A mower's stereo camera sits in an open-topped pod on its back. This part is the pod's roof and the visible brow over the lenses. x counts back from the lens face, y from the centre, z up from the pod's rim (mm).
- Pod: rim from x -13.6 to 53.6, up to 59.3 to each side. Two pillars at (39, ±42) end at z -2; 2.9 mm screws come up through them.
- Lenses: at y ±22.5, z -19, looking forward; their view, also sideways, stays free.
- Top panel: a recess beside and behind the pod, with its floor at z -25. It is ±63.3 wide from x 35 to 57, ±54.3 at x 60, and ends at x 95.3, ±52.3. Two ribs at x 90 to 95, y ±25, support the part at z -24.
- A badge plate, 85 x 42 x 1.5, lies on top from x 33 to 75.
- No higher than z 22. Sun, rain, hose; silver to match the body.

Rain must run off without crossing the lenses, and the roof must also reach down to the panel behind the pod. One ASA moulding with 2.5 mm walls does both; ASA stands sunlight, and it is painted silver.

The top lies 10.5 mm above the pod's rim. In front, the edge hangs 1 mm below the rim and 3.5 mm ahead of it, so drops fall clear of the pod's face. From 17 to 39 mm behind the lenses the lower edge slopes down by 23 mm, which keeps the cheeks out of the view. The tail then stands on the panel's two ribs.

Two 6 mm bosses meet the pod's pillars, and their screws come from below, so none shows. A pocket 1 mm deep, 0.8 mm larger all round than the badge, places the plate for gluing.

The part in FreeCAD (millimetres):

```python
"""Pod cap. Here the lens face lies at x = -101 and the pod's rim at z = 228."""

import math
import FreeCAD as App
import Part
from FreeCAD import Vector

THIN = 2.5
DRAFT, FINE_DRAFT = 0.7, 0.55
ROOT = 0.8
SMALL_BOSS = 6.0
SMALL_PILOT = 2.3
SIDES = (-1, 1)
POD_TOP = 228
CAP_FOOT = 204
CAP_TOP = 238.5
CAP_PLANS = {CAP_FOOT: [(-118.5, 22, 100), (-107.5, 63, 22), (-44, 63, 3), (-41, 54, 3), (-6, 52, 14)],
             231: [(-118, 22, 100), (-107, 62.3, 22), (-44.6, 62.3, 3), (-41.6, 53, 3), (-12, 50, 14)],
             CAP_TOP: [(-107, 20, 100), (-98, 55, 18), (-52, 55, 3), (-49, 46.5, 3), (-23, 45.5, 12)]}
CHEEK = [(-84, POD_TOP - 1), (-62, CAP_FOOT)]
BADGE_PLAN = [(-68, 42.5, 11), (-26, 42.5, 11)]
CAP_SCREW = (-62, 42)


def lean(height, draft=DRAFT):
    return abs(height) * math.tan(math.radians(draft))


def whole(half):
    """All corners of a plan, clockwise, from those of its right half."""
    return [*half, *((x, -y, r) for x, y, r in reversed(half))]


def outline(corners, z=0.0, grow=0.0):
    """A closed line through clockwise corners (x, y, radius), moved outward by grow."""
    spots, bends = [Vector(x, y, z) for x, y, _ in corners], []
    for k, corner in enumerate(corners):
        come = (spots[k] - spots[k - 1]).normalize()
        go = (spots[(k + 1) % len(spots)] - spots[k]).normalize()
        left, right = Vector(-come.y, come.x, 0), Vector(-go.y, go.x, 0)
        spot = spots[k] + (left + right) * (grow / (1 + left.dot(right)))
        turn = math.atan2(go.cross(come).z, come.dot(go))
        radius = max(corner[2] + grow * math.copysign(1, turn), 0.3)
        reach = radius * math.tan(abs(turn) / 2)
        middle = spot + (go - come).normalize() * (radius * (1 / math.cos(turn / 2) - 1))
        bends.append((spot - come * reach, middle, spot + go * reach))
    edges = []
    for bend, following in zip(bends, bends[1:] + bends[:1]):
        edges.append(Part.Arc(*bend).toShape())
        edges.append(Part.LineSegment(bend[2], following[0]).toShape())
    return Part.Wire(edges)


def tiers(*levels):
    """A solid with straight flanks through levels (half plan, z, grow)."""
    return Part.makeLoft([outline(whole(half), z, grow) for half, z, grow in levels], True, True)


def slab(half, z0, z1, grow=0.0):
    return Part.Face(outline(whole(half), z0, grow)).extrude(Vector(0, 0, z1 - z0))


def edges_at(body, *heights):
    """The edges that lie level at these heights."""
    return [edge for edge in body.Edges
            if any(all(abs(v.Z - z) < 0.01 for v in edge.Vertexes) for z in heights)]


def across(profile, y0, y1):
    """A side view (x, z), drawn out from y0 to y1."""
    points = [Vector(x, y0, z) for x, z in profile]
    return Part.Face(Part.makePolygon(points + points[:1])).extrude(Vector(0, y1 - y0, 0))


def rod(start, end, d, end_d):
    way = end - start
    return Part.makeCone(d / 2, end_d / 2, way.Length, start, way)


def stud(x, y, root, tip, d):
    """A drafted boss or core, d across at its tip."""
    return rod(Vector(x, y, root), Vector(x, y, tip), d + 2 * lean(tip - root), d)


def pilot(x, y, mouth, end, d):
    """A cored hole, d across at its mouth."""
    return rod(Vector(x, y, mouth), Vector(x, y, end), d, d - 2 * lean(end - mouth, FINE_DRAFT))


def cap_body(wall=0.0):
    (z0, low), (z1, middle), (z2, top) = CAP_PLANS.items()
    return tiers((low, z0 - wall, -wall), (middle, z1 - wall / 3, -wall), (top, z2 - wall, -wall * 0.4))


def under_brow():
    (x0, z0), (x1, z1) = CHEEK
    return across([(-130, z0), (x0, z0), (x1, z1), (10, z1), (10, 150), (-130, 150)], -90, 90)


room = cap_body(THIN)
room = room.makeFillet(ROOT, edges_at(room, list(CAP_PLANS)[1] - THIN / 3, CAP_TOP - THIN))
cap = cap_body().cut(room).cut(under_brow())

x, y = CAP_SCREW
studs = [stud(x, side * y, CAP_TOP - 1.5, POD_TOP - 2, SMALL_BOSS).cut(pilot(x, side * y, POD_TOP - 2, 240, SMALL_PILOT))
         for side in SIDES]
cap = cap.multiFuse(studs).removeSplitter()
cap = cap.cut(slab(BADGE_PLAN, CAP_TOP - 1, CAP_TOP + 1, 0.8))

result = cap
Part.show(result)
```
